- Closes the open side of an upright electronics box, and slides in from above.
- Datum: the groove's floor z = 0, the box's middle y = 0.
- The grooves are 3 mm deep from inside to outside. They stand 103 mm apart over the inner half, then narrow at 45° to 100 mm at the outer face.
- The box's top edge is at z = 114; the lid may stand above it by up to 5 mm.
- An M3 thread waits behind the lid at y = −46, z = 107.
- Two boards lie behind it from z = 2 to 52. They switch up to 28 A and need moving air, without a fan.
- Fingers must not reach the boards.
- A technician takes it off by hand for adjustments.
- Dry indoor use, 3 a year.

The lid must slide by hand and let heat out. It is a flat PETG print, 3 mm thick, laid on its inner face. Its long edges are bevelled at 45° to match the grooves. With the bevels upward they slope inward as they rise, so nothing overhangs.

It is 102.2 mm wide, which leaves 0.4 mm on each side for the tolerance of two printed parts. At 116 mm high it stands 2 mm above the box, enough for a fingertip to lift it. One 3.4 mm hole takes the screw that stops it from sliding out.

Air enters low and leaves high by its own warmth. Two rows of nine slots, each 3 × 30 mm, sit at z = 30, in front of the boards, and at z = 87, near the top. Each row opens about 790 mm². Slots 3 mm wide keep fingers out, and the 8 mm pitch leaves 5 mm bars between them.

The part in CadQuery (millimetres):

```python
"""Lid."""

import cadquery as cq

CLEAR = {2.5: 2.9, 3: 3.4, 4: 4.5, 5: 5.5, 6: 6.6}
GREY_W = 106
GREY_H = 117
GREY_WALL = 3
LID_T, LID_LIP, LID_PROUD, LID_PLAY = 3, 1.5, 2, 0.4
LID_SCREW_AT = (-46, 110)  # y, and height in the box
BOARD_Z = 30
VENT, VENT_PITCH, VENT_COUNT = (3, 30), 8, 9


def lid_section(play):
    """Across the lid or its groove: the long edges are bevelled, so that the lips print without support."""
    half = GREY_W / 2 - GREY_WALL + LID_LIP - play
    side = [(0, half), (LID_LIP - LID_T, half), (-LID_T, half - LID_LIP)]
    return side + [(x, -y) for x, y in side[::-1]]


lid = (
    cq.Workplane("XY")
    .polyline(lid_section(LID_PLAY))
    .close()
    .extrude(GREY_H - GREY_WALL + LID_PROUD)
)
screw_hole = (
    cq.Workplane("YZ")
    .moveTo(LID_SCREW_AT[0], LID_SCREW_AT[1] - GREY_WALL)
    .circle(CLEAR[3] / 2)
    .extrude(-LID_T)
)
vents = (  # air comes in low and leaves high
    cq.Workplane("YZ", origin=(0, 0, GREY_H / 2))
    .rarray(VENT_PITCH, GREY_H - 2 * BOARD_Z, VENT_COUNT, 2)
    .slot2D(VENT[1], VENT[0], 90)
    .extrude(-LID_T)
)

result = lid.cut(screw_hole).cut(vents)
```
